This plate carries a wet cloth under a robot's water tank. Datum: floor under mid-axle; x right, y forward, z up; mm.

- Cloth: 4 thick, 302 wide, on three 150 × 16 hook tapes at y −30, −68, −126.
- Tank's underside: z 10 within 141 of (0, 8), and a cone beyond that rises 0.28 per mm outward; a rubbing pad at z 9.2 near y −126. Two grooves for hooks, x ±92 to 103 at y −70, flare rearward; their roof is at z 18.5.
- It slides on from behind and hangs on lips (x ±91.5 to 95, y −88 to −69.5, top z 12) and ledges (x ±8 to 19, y −168.5 to −163.5, top z 15.8).
- Catches for holding it: inner edges x ±26.9, front faces y −163, lower ends z 14.3.
- Float: 1 down, 0.8 up.
- Water drips at (−80, −91) and (−80, −111); it must wet both halves.
- Two leaf springs at (±45, −50), 2 N each; magnet 10 × 2 at (−50, −22).
- Drag 3 N. Released by hand. 20,000 a year.

Hooks, clips and water channels on one plate call for injection-moulded ABS. The plate lies at z 4 to 6.8. Windows in it let the mould reach the undersides of hooks and tongues, so no slides are needed.

Hooks and tongues sit 1 mm above their lips and ledges, which is the float downward. A rib at z 8.4 meets the rubbing pad after 0.8 mm upward.

Each drip falls into its own cup. One channel drains at x 70 and the other at x −70, so neither half takes the other's water.

Two clips hold against the drag. Each arm is 2.2 mm thick and about 20 mm long, and must bend 0.9 mm to pass its catch: 1.5 × 2.2 × 0.9 / 20² = 0.7% strain. Studs are staked over the leaf springs into 4.8 mm heads.

CAD program (FreeCAD, mm):

```python
"""Mop plate. With the studs staked over the leaf springs."""

import math

import FreeCAD as App
import Part
from FreeCAD import Vector

DRAFT = 0.6
SHUT_OFF = 4  # the lean of edges along which a mould's halves shut on each other
SIDES = (1, -1)  # right, left
RADIUS = 174.6
BELLY = 10  # ground clearance
FLAT_R, FLAT_Y, RISE = 141, 8, 0.28  # the flat of the underside, and the slope of the cone round it
OUTLETS = [(-80, -91), (-80, -111)]
GROOVE_END = -70
LIP_TOP = 12
FIN_X, FIN_Z, CLIP_ROOT, CLIP_END = 28.2, 14.3, -141, -169.5
SHELF = (8, 19, -168.5, 15.8)  # the ledges that carry the mop's rear: x from, to; end; top
PAD_T, MOP_TOP = 4, 6.8
MOP_DROP, MOP_RISE, MOP_RIM = 1, 0.8, 8.4  # it floats below and above a level floor
DRAINS = [(70, OUTLETS[0][1]), (-70, OUTLETS[1][1])]  # one for each outlet and each half of the pad
LEAVES = [(s * 45, -50) for s in SIDES]
LEAF_T = 0.3
LEAF_STUDS = (4, 10)
STUD_D = 2.4
STUD_HEAD = 4.8
STUD_HEAD_H = 0.7
MAGNET, MAGNET_D, MAGNET_T = (-50, -22), 10, 2
TAPE_L, TAPE_YS = 150, (-30, -68, -126)
FAR = 250


def insets(start, end, draft):
    """How much a drafted prism is narrowed at its lower and at its upper end."""
    less = abs(end - start) * math.tan(math.radians(draft))
    return (0, less) if end > start else (less, 0)


def block(x0, x1, y0, y1, start, end, draft=DRAFT):
    """A rectangle extruded from one height to another; it narrows toward the end by the draft."""
    low, high = insets(start, end, draft)
    wedge = Part.makeWedge(
        x0 + low, min(start, end), -y1 + low, -y1 + high, x0 + high,
        x1 - low, max(start, end), -y0 - low, -y0 - high, x1 - high)
    return wedge.rotated(Vector(0, 0, 0), Vector(1, 0, 0), 90)


def disc(diameter, centre, start, end, draft=DRAFT):
    """A circle extruded from one height to another; it narrows toward the end by the draft."""
    low, high = insets(start, end, draft)
    base = Vector(centre[0], centre[1], min(start, end))
    if draft:
        return Part.makeCone(diameter / 2 - low, diameter / 2 - high, abs(end - start), base)
    return Part.makeCylinder(diameter / 2, abs(end - start), base)


def discs(points, diameter, start, end):
    return [disc(diameter, p, start, end, 0) for p in points]


def paired(*shapes):
    """The solids and their mirror images on the left."""
    right = Part.makeCompound(list(shapes))
    left = right.mirror(Vector(0, 0, 0), Vector(1, 0, 0))
    return right.Solids + left.Solids


def extruded(points, direction):
    return Part.Face(Part.makePolygon(points + points[:1])).extrude(direction)


def side_prism(corners, x0, x1):
    """A polygon through (y, z), extruded along x."""
    return extruded([Vector(x0, y, z) for y, z in corners], Vector(x1 - x0, 0, 0))


def belly(lift=0):
    """What lies above the cone of the tank's underside, shifted up by the lift, or down if it is negative."""
    return Part.makeCone(FLAT_R, FLAT_R + 60, 60 * RISE, Vector(0, FLAT_Y, BELLY + lift))


def mop_plan(less, start, end):
    half = [(103 - less, -5.5 - less, 10), (103 - less, -44.5 - less, 4), (137 - less, -44.5 - less, 10), (170 - less, -113), (170, -FAR)]
    corners = half + [(-c[0], *c[1:]) for c in half[::-1]]
    plan = extruded([Vector(c[0], c[1], start) for c in corners], Vector(0, 0, end - start))
    plan = plan.common(disc(2 * (RADIUS - less), (0, 0), start, end, 0)).Solids[0]
    for x, y, radius in [c for c in corners if len(c) > 2] + [(s * 154, -81, 28) for s in SIDES]:
        corner = Vector(x, y, (start + end) / 2)
        edge = min(plan.Edges, key=lambda e: e.CenterOfMass.distanceToPoint(corner))
        plan = plan.makeFillet(radius, [edge])
    return plan


def tape_pocket(y, more, depth):
    tape = Part.makeBox(TAPE_L + 2 * more, 16 + 2 * more, depth, Vector(-TAPE_L / 2 - more, y - 8 - more, PAD_T))
    return tape.makeFillet(2, [e for e in tape.Edges if e.BoundBox.ZLength > depth / 2])


def leaf_studs():
    return [(x, y + ahead) for x, y in LEAVES for ahead in LEAF_STUDS]


def tongue_ways():
    """The windows through which the undersides of the mop plate's tongues are moulded."""
    tongue = SHELF[3] + MOP_DROP
    way = block(SHELF[0] + 0.8, SHELF[1] - 0.8, -FAR, -165.7, tongue, PAD_T, -SHUT_OFF)
    return paired(way.common(disc(2 * RADIUS - 5, (0, 0), PAD_T, tongue)))


def mop_moulding():
    """The plate with plain studs, as it leaves the mould."""
    arm_out, arm_t, arm_top = FIN_X - 1.5, 2.2, FIN_Z - MOP_RISE - 0.1
    hook, tongue = LIP_TOP + MOP_DROP, SHELF[3] + MOP_DROP
    plate = mop_plan(0.4, PAD_T, MOP_TOP)
    plate = plate.cut(paired(
        block(arm_out - arm_t - 1.1, 49, -FAR, -160, PAD_T, MOP_TOP, 0),
        block(arm_out - arm_t - 1.1, arm_out + 2.4, -161, CLIP_ROOT, PAD_T, MOP_TOP, 0),
        block(91.8, 95.4, -87, -72, PAD_T, MOP_TOP, 0)))
    plate = plate.cut([tape_pocket(y, 0.3, 0.8) for y in TAPE_YS])

    # each of the pump's outlets drips into a cup, whose channel falls to a drain of its own
    for cup, drain in zip(OUTLETS, DRAINS):
        def channel(more, start, end, draft):
            return [
                disc(7 + 2 * more, cup, start, end, draft),
                block(cup[0], drain[0], cup[1] - 1.5 - more, cup[1] + 1.5 + more, start, end, draft),
                disc(6 + 2 * more, drain, start, end, draft)]

        fall = extruded([
            Vector(cup[0] - 5, 0, MOP_TOP - 0.9), Vector(drain[0] + 5, 0, MOP_TOP - 1.5),
            Vector(drain[0] + 5, 0, BELLY), Vector(cup[0] - 5, 0, BELLY)], Vector(0, -FAR, 0))
        plate = plate.fuse(channel(1.3, MOP_TOP, MOP_RIM, 0))
        first, *others = channel(0, MOP_RIM, PAD_T, DRAFT)
        plate = plate.cut(first.fuse(others).common(fall))
    plate = plate.cut(discs(DRAINS, 4, PAD_T, MOP_TOP))

    # the magnet's seat, the rib that ends the float, and the leaf springs' studs
    plate = plate.fuse([
        disc(MAGNET_D + 2.8, MAGNET, MOP_TOP, MOP_RIM, 0),
        block(-7, 7, -127, -125, MOP_TOP, MOP_RIM, 0)])
    plate = plate.cut(disc(MAGNET_D + 0.1, MAGNET, MOP_RIM, MOP_RIM - MAGNET_T, 0))
    plate = plate.fuse(discs(leaf_studs(), STUD_D, MOP_TOP, MOP_TOP + LEAF_T + STUD_HEAD_H * (STUD_HEAD / STUD_D) ** 2))

    # hooks that slide into the tank's grooves
    plate = plate.fuse(paired(
        block(95.4, 97.8, -86, GROOVE_END - 0.2, MOP_TOP, hook + 2.4),
        side_prism([(-85.5, hook), (-76.5, hook), (-73.5, hook + 1.5), (-73.5, hook + 2.4), (-85.5, hook + 2.4)], 92.6, 96.5)))

    # rear block between the two clips, with the ribs that they stop on
    def ring(start, end, draft):
        outer = disc(2 * RADIUS - 1.6, (0, 0), start, end, draft)
        inner = disc(2 * RADIUS - 5.6, (0, 0), start, end, -draft)
        return outer.cut(inner).common(block(-arm_out, arm_out, -FAR, 0, start, end, draft))

    plate = plate.fuse(ring(MOP_TOP, tongue + 1.5, DRAFT))
    plate = plate.fuse(ring(MOP_TOP, PAD_T, 0))
    plate = plate.fuse(paired(block(arm_out - arm_t - 3.8, arm_out - arm_t - 2, -172, -150, MOP_TOP, arm_top)))

    # tongues that hang its rear on the tank's ledges
    plate = plate.cut(tongue_ways())
    plate = plate.fuse(paired(side_prism(
        [(-172.3, tongue), (-166.8, tongue), (-165.9, tongue + 0.9), (-165.9, tongue + 1.5), (-172.3, tongue + 1.5)],
        SHELF[0] + 1, SHELF[1] - 1)))

    # clips: arm, stem, ribbed button and barb
    arm = block(arm_out - arm_t, arm_out, -168.4, -136, MOP_TOP, arm_top)
    stem = block(arm_out - 1, 33, -168.4, -166.6, MOP_TOP, arm_top)
    plate = plate.fuse(paired(arm.fuse(stem).cut(belly(-MOP_RISE - 0.1))))
    button = block(32, 34.6, CLIP_END, CLIP_END + 7.1, MOP_TOP, 16)
    button = button.fuse([block(34, 35.6, CLIP_END + y, CLIP_END + y + 1.1, MOP_TOP, 16) for y in (0, 2, 4, 6)])
    plate = plate.fuse(paired(button))
    barb = block(arm_out - 1.9, arm_out + 1.1, -162.8, -159.5, arm_top - 1, 17.1)
    slant = block(-9, 0, -9, 9, arm_top - 1, 17.1)
    slant = slant.rotated(Vector(0, 0, 0), Vector(0, 0, 1), math.degrees(math.atan2(1.3, 2.7)))
    slant = slant.translated(Vector(arm_out + 1.1, -162.2, 0))
    plate = plate.fuse(paired(barb.common(slant)))
    return plate.removeSplitter()


head = MOP_TOP + LEAF_T
plate = mop_moulding()
plate = plate.cut(discs(leaf_studs(), STUD_HEAD, head, BELLY))
plate = plate.fuse(discs(leaf_studs(), STUD_HEAD, head, head + STUD_HEAD_H))

result = plate.removeSplitter()
Part.show(result)
```
